Water has to get from our robot's tank to the pump, and from the pump to the mop cloth, under the chassis floor. Positions are from the robot's centre, x to the right and y to the rear; depths count down from the floor's flat underside, which is ABS V0.

- From the tank: (82, 80). Into the pump: (116.5, 80). Back from the pump: (130.5, 80). All three come through the floor as small holes.
- Onto the cloth at x = −90, −30, 30 and 90, all at y = 92.

The bottom cover lies from 6 to 8.5 mm deep, with a 5.5 mm hole at each of the four points. The mop plate starts at 10.8 mm and has 7 mm holes there. Electronics sit above the floor, so no leaks. The pump only trickles. We build 100,000 a year.

Hoses would need several joints in 6 mm of height. Instead I mould open channels and let the chassis floor close them. The part is the same ABS V0 as the floor, so it can be welded on, and the channel walls are 1.6 mm wide to give the weld a land.

There are two channels: a short one from tank to pump, and an L-shaped one from the pump along the four outlets. Two ribs tie them into one piece, so they are placed and welded together. The channels are 3.6 mm wide and 3.2 mm deep. With a 1.6 mm bed, the part ends 4.8 mm down and clears the cover by 1.2 mm.

Each outlet is a 4.5 mm spout that passes the cover and ends 1 mm below it, so drips fall on the mop and not inside. The bore is 1 mm at the channel and widens slightly toward the tip. The channel has about 14 times that area, so most of the resistance lies in the nozzles. How evenly they share a trickle is to be tested.

The model, in CadQuery:

```python
"""Manifold. z counts up from the ground; the underside of the chassis floor is at z = 18."""

import math
import cadquery as cq

DRAFT = 1
STEEP = 0.6
Z_BOTTOM = 9.5
Z_UNDER = 18
SPIKE = (82, 80)
PUMP = (123.5, 80, 48)
PORT_PITCH = 14
DRIP_Y = 92
DRIPS = (-90, -30, 30, 90)
CHANNEL, CHANNEL_WALL, DRIP_D = (3.6, 3.2), 1.6, 1  # a wide channel and fine nozzles, so that most of the resistance lies in the nozzles

PORTS = [(PUMP[0] + s * PORT_PITCH / 2, PUMP[1]) for s in (-1, 1)]
NOZZLES = [(x, DRIP_Y) for x in DRIPS]

(x, y), half, bed = PORTS[1], CHANNEL[0] / 2, Z_UNDER - CHANNEL[1]


def feed(r):
    length = PORTS[0][0] - SPIKE[0]
    return (
        cq.Workplane("XY", origin=(SPIKE[0] + length / 2, SPIKE[1], Z_UNDER))
        .slot2D(length + 2 * r, 2 * r)
    )


def drip(r):
    corners = [
        (x - r, y - r),
        (x + r, y - r),
        (x + r, DRIP_Y + r),
        (DRIPS[0] - r, DRIP_Y + r),
        (DRIPS[0] - r, DRIP_Y - r),
        (x - r, DRIP_Y - r),
        (x - r, y - r),
    ]
    profile = cq.Sketch().polygon(corners).vertices().fillet(r - 0.3)
    return cq.Workplane("XY", origin=(0, 0, Z_UNDER)).placeSketch(profile)


depth = CHANNEL[1] + CHANNEL_WALL
ribs = (
    cq.Workplane("XY", origin=(0, 0, Z_UNDER))
    .pushPoints([(rib_x, (DRIP_Y + SPIKE[1]) / 2) for rib_x in (90, 110)])
    .rect(1.8, DRIP_Y - SPIKE[1])
    .extrude(-2, taper=DRAFT)
)
nozzles = (
    cq.Workplane("XY", origin=(0, 0, bed - 1))
    .pushPoints(NOZZLES)
    .circle(4.5 / 2)
    .extrude(-(bed - Z_BOTTOM), taper=DRAFT)
)

# Deep cored holes, which have this size half-way down.
mouth = Z_BOTTOM - 1
wide = DRIP_D + 0.07 + (bed - mouth) * math.tan(math.radians(STEEP))
pilots = (
    cq.Workplane("XY", origin=(0, 0, mouth))
    .pushPoints(NOZZLES)
    .circle(wide / 2)
    .extrude(bed - mouth, taper=STEEP)
)
# Chamfers at the mouths of holes.
lead_ins = (
    cq.Workplane("XY", origin=(0, 0, mouth))
    .pushPoints(NOZZLES)
    .circle((wide + 0.6) / 2)
    .extrude(0.4, taper=45)
)

manifold = (
    feed(half + CHANNEL_WALL).extrude(-depth, taper=DRAFT)
    .union(drip(half + CHANNEL_WALL).extrude(-depth, taper=DRAFT))
    .union(ribs)
    .union(nozzles)
    .cut(feed(half).extrude(-CHANNEL[1], taper=DRAFT))
    .cut(drip(half).extrude(-CHANNEL[1], taper=DRAFT))
    .cut(pilots)
    .cut(lead_ins)
)

result = manifold
```
